- The threaded mouth of a drone's spray tank, filled from cans several times an hour.
- Datum: the tank's flat top skin at z = 0. The flat is 86 mm across, with an 80 mm hole; the tank is HDPE, 2.5 mm thick.
- Cap: M85 x 3 inside, 93 mm outside. Its skirt reaches 22 mm below the neck's top and must not touch the tank.
- Seal: a flat sponge ring, 74 mm inside and 85 mm outside, pressed on the neck's top.
- The clear opening must be at least 65 mm.
- Cans get rested on it; it must not leak or work loose.
- Contents: crop chemicals in water.
- Needed: 400 a year.

A leak-free joint to an HDPE tank is easiest in the same plastic, welded, since glue hardly holds on HDPE. The neck is round, so it can be spun against the tank to weld it. At 400 a year it is turned from HDPE and needs no mould.

A 79.8 mm spigot, 2.5 mm deep, centres it in the tank's hole. The 85 mm body leaves a ring about 2.5 mm wide that melts onto the skin, and it just fits the 86 mm flat.

The bore is 76 mm. That is well over the 65 mm asked for, and still leaves about 2.7 mm of wall under the thread.

The neck is 26 mm high, so the cap's skirt ends 4 mm above the tank. The M85 x 3 thread begins 3 mm above the weld. A 1 mm chamfer at the top starts the cap and leaves a flat face for the sponge ring.

The part in build123d (millimetres):

```python
"""Filler neck."""

from build123d import *

UP = (Align.CENTER, Align.CENTER, Align.MIN)
DOWN = (Align.CENTER, Align.CENTER, Align.MAX)
TANK_WALL = 2.5
NOSE_TOP = 422
NECK_D = 85
NECK_TOP = 448
NECK_LAND = 2.5
MOUTH_D = 76
d = NECK_D
bore = MOUTH_D
long = NECK_TOP - NOSE_TOP

with BuildPart() as part:
    Cylinder(d / 2, long, align=UP)
    chamfer(part.edges().sort_by(Axis.Z)[-1], 1)
    Cylinder(d / 2 - NECK_LAND - 0.1, TANK_WALL, align=DOWN)
    Hole(bore / 2)

result = part.part
```
